Please design the earthed partition that closes the busbar compartment below and behind and parts it from the cable space. Depths run from the contact plate's rear face, heights from the panel's foot.

- Side walls: inner faces 386 mm either side of the centre. Right behind the contact plate each has an upright seam flange, 28 wide and 4 thick.
- Lower contact boxes: up to 218 deep and 1,198 high. The upper ones start at 1,287.
- Window plates on both walls: lower edge at 1,189 from 386 deep to their rear end at 599, rising forward at 45°.
- Four post insulators, M12, stand on the front of your back wall at 600 deep: 105 either side, 1,382 and 1,698 high.
- Behind each pair a steel beam, 50 high and 16 thick, runs from wall to wall and takes the short-circuit force.
- Roof: underside at 1,898. Its side lips reach down along the walls to 1,870. The busbar vent ends at 554 deep, the cable vent begins at 604.

No conductor passes through. Expect condensation at night. We need 1,500 a year.

The floor must pass over the lower contact boxes yet stay under the window plates, so it can't be level. It runs at 1,243 mm, midway between the two rows of boxes, as far as 227 deep. Then it slopes down to 1,161, which is 28 below the plates. The back wall rises at 600 deep, between the two roof vents.

One 2 mm galvanised sheet, cut by laser and folded, makes all of it. Zinc suits the condensation, and ordinary steel will do because no single phase passes through.

Lips 30 mm deep stiffen the edges and take rivets to the walls and screws from the contact plate. On the back wall they stop 3 mm above and below each beam. There the sheet is clamped between posts and beam, so the beam bears the bending.

The slope and the corners have no lips. They leave a 6 mm slot at each wall, too narrow for a finger.

The part in CadQuery (millimetres):

```python
"""Busbar partition. z is the height from the panel's foot; y is the depth behind the contact plate's rear face plus 708."""

import cadquery as cq


def both(half, middle=0):
    return middle - half, middle + half


def grid(us, vs):
    return [(u, v) for u in us for v in vs]


LEFT, RIGHT = SIDES = (-1, 1)
CLEAR = {3: 3.2, 4: 4.5, 5: 5.5, 6: 6.6, 8: 9, 10: 11, 12: 13.5, 16: 17.5}
RIVET_HOLE = 6.1
SHEET_SCREW_HOLE = 6.4
T, LIP = 2, 30
LIP_BOLT = 17  # from a sheet's outer face to the bolts in its lips
WALL = 388  # outer face of the side walls
INNER = WALL - T
SPLIT = 710
ROOF = 1900
PARTITION = SPLIT - T
BUS_FLOOR, BUS_SUMP, BUS_SLOPE, BUS_BACK = 1243, 1161, (935, 1010), 1308  # busbar partition
WALL_FIXINGS = [(830, BUS_FLOOR - LIP_BOLT), (1150, BUS_SUMP - LIP_BOLT)] + grid([BUS_BACK + LIP_BOLT], (1280, 1540, 1800))
PITCH = 210
BUS_POST_X = both(PITCH / 2)
BUS_LOW = 1382
BUS_HIGH = 1698
BUS_BEAM = (16, 50)


def bent(line, t, r):
    """The corners of a strip of thickness t about a centre line, with inside bend radius r."""
    points = [cq.Vector(*point) for point in line]
    normals = [cq.Vector(0, 0, 1).cross(b - a).normalized() for a, b in zip(points, points[1:])]
    faces = {side: [] for side in SIDES}
    for point, before, after in zip(points, normals[:1] + normals, normals + normals[-1:]):
        turn = before.cross(after).z
        for side, face in faces.items():
            corner = point + (before + after) * (side * t / 2 / (1 + before.dot(after)))
            face.append((corner.x, corner.y, r if turn * side > 0 else r + t) if abs(turn) > 1e-6 else (corner.x, corner.y))
    return faces[LEFT] + faces[RIGHT][::-1]


def fold(workplane, length, line, t=T, r=T):
    """A bent sheet with its section on the workplane."""
    corners = bent(line, t, r)
    sheet = workplane.polyline([corner[:2] for corner in corners]).close().extrude(length)
    for u, v, radius in (corner for corner in corners if len(corner) == 3):
        middle = workplane.plane.toWorldCoords((u, v, length / 2)).toTuple()
        sheet = sheet.edges(cq.selectors.NearestToPointSelector(middle)).fillet(radius)
    return sheet


def channel(workplane, length, level, depth):
    """A web whose outer face is at level, with a lip along each side wall."""
    middle = level + T / 2 * depth / LIP
    x = INNER - T / 2
    return fold(workplane, length, [(-x, level + depth), (-x, middle), (x, middle), (x, level + depth)])


half, front = INNER - 2 * T, PARTITION + 2 * T
lips = [BUS_SUMP + 30, *(z for level in (BUS_LOW, BUS_HIGH) for z in both(BUS_BEAM[1] / 2 + 3, level)), ROOF - LIP - 5]  # they leave room for the beams

partition = fold(
    cq.Workplane("YZ", origin=(T - half, 0, 0)),
    2 * (half - T),
    [(front, BUS_FLOOR - 1), (BUS_SLOPE[0], BUS_FLOOR - 1), (BUS_SLOPE[1], BUS_SUMP - 1), (BUS_BACK + 1, BUS_SUMP - 1), (BUS_BACK + 1, ROOF - T)],
)

# front lip
partition = partition.union(
    fold(
        cq.Workplane("YZ", origin=(LIP - INNER, 0, 0)),
        2 * (INNER - LIP),
        [(front + T, BUS_FLOOR - 1), (PARTITION + 1, BUS_FLOOR - 1), (PARTITION + 1, BUS_FLOOR - LIP)],
    )
)

# side lips
for level, start, end in (
    (BUS_FLOOR, front + 30, BUS_SLOPE[0] - 20),
    (BUS_SUMP, BUS_SLOPE[1] + 20, BUS_BACK - 30),
):
    partition = partition.union(channel(cq.Workplane("XZ", origin=(0, end, 0)), end - start, level, -LIP))
for start, end in zip(lips[::2], lips[1::2]):
    partition = partition.union(channel(cq.Workplane("XY", origin=(0, 0, start)), end - start, BUS_BACK, LIP))

# fixing holes
wall_holes = cq.Workplane("YZ").pushPoints(WALL_FIXINGS).circle(RIVET_HOLE / 2).extrude(INNER + 1, both=True)
lip_holes = (
    cq.Workplane("XZ", origin=(0, PARTITION, 0))
    .pushPoints(grid(both(PITCH / 2), [BUS_FLOOR - LIP_BOLT]))
    .circle(SHEET_SCREW_HOLE / 2)
    .extrude(-6)
)
post_holes = (
    cq.Workplane("XZ", origin=(0, BUS_BACK, 0))
    .pushPoints(grid(BUS_POST_X, (BUS_LOW, BUS_HIGH)))
    .circle(CLEAR[12] / 2)
    .extrude(-6)
)
partition = partition.cut(wall_holes).cut(lip_holes).cut(post_holes)

result = partition
```
